Please design the member that ties the front ends of a simulator platform's two main beams and carries the electronics in the nose. Zero is the platform's centre line, at the main beams' underside and front ends.

- The main beams are steel, 500 mm high, with inner faces 1,650 mm either side.
- Steel stringers, 80 mm square, butt on from behind at 850 mm either side, at the bottom. Two more butt on from the front, 2 mm higher.
- Four chassis of 24 kg, 176 mm high and 400 mm deep, face forward at 600 and 1,250 mm either side, 250 mm up. Each has two M6 screws, 464 mm apart and level.
- Two contactor boxes sit at 925 mm either side, with M6 screws 90 mm above and below that height.
- One circuit board sits in the middle, also 250 mm up, on M3 screws 80 mm apart across and 60 mm in height.

The platform heaves with 0.8 g on top of gravity. Ten a year.

Both main beams are 500 mm high, so a 200 × 500 × 10 mm hollow section in S355 can be welded to them over its whole height. Being closed, it also resists twisting when one side of the platform is pushed harder than the other. It is sawn square to 3,300 mm, the distance between the beams.

The front wall serves as the mounting plate. Twelve M6 and four M3 threads go straight into its 10 mm, drilled in a jig, so no brackets are needed.

A chassis weighs 24 × 9.81 × 1.8 = 424 N at the peak. With its weight 200 mm out and its lower edge 88 mm under the screws, each screw is pulled with about 480 N, which is little for M6 in 10 mm of steel.

The part in CadQuery (millimetres):

```python
"""Front cross beam. X runs to port from its starboard end, Y aft from the middle of its width, and Z up from the main beams' underside."""

import cadquery as cq

BOARD_HOLES = [(x, y) for x in (-40, 40) for y in (-30, 30)]
MAIN = (200, 500, 10)
MAIN_Y = 1750
CHASSIS_Y = (-1250, -600, 600, 1250)
CHASSIS_UP = 250
CONTACTOR_Y = 925
PAIR = [(-90, 0), (90, 0)]


def box_section(size, length):
    """EN 10219 hollow section along X from the origin, its underside on z = 0."""
    width, height, wall = size
    outer = (
        cq.Workplane("YZ", origin=(0, 0, height / 2))
        .rect(width, height)
        .extrude(length)
        .edges("|X")
        .fillet(2 * wall)
    )
    inner = (
        cq.Workplane("YZ", origin=(0, 0, height / 2))
        .rect(width - 2 * wall, height - 2 * wall)
        .extrude(length)
        .edges("|X")
        .fillet(wall)
    )
    return outer.cut(inner)


CROSS_L = 2 * MAIN_Y - MAIN[0]
CHASSIS_SCREWS = [(0, -232), (0, 232)]  # IEC 60297, 19 inch ears

face = cq.Workplane("XZ", origin=(CROSS_L / 2, -MAIN[0] / 2, CHASSIS_UP))
result = (
    box_section(MAIN, CROSS_L)
    .copyWorkplane(face)
    .pushPoints([(y + dy, dz) for y in CHASSIS_Y for dz, dy in CHASSIS_SCREWS])
    .circle(6 / 2)
    .cutBlind(-MAIN[2])
    .copyWorkplane(face)
    .pushPoints([(side * CONTACTOR_Y, z) for side in (1, -1) for z, _ in PAIR])
    .circle(6 / 2)
    .cutBlind(-MAIN[2])
    .copyWorkplane(face)
    .pushPoints(BOARD_HOLES)
    .circle(3 / 2)
    .cutBlind(-MAIN[2])
)
```
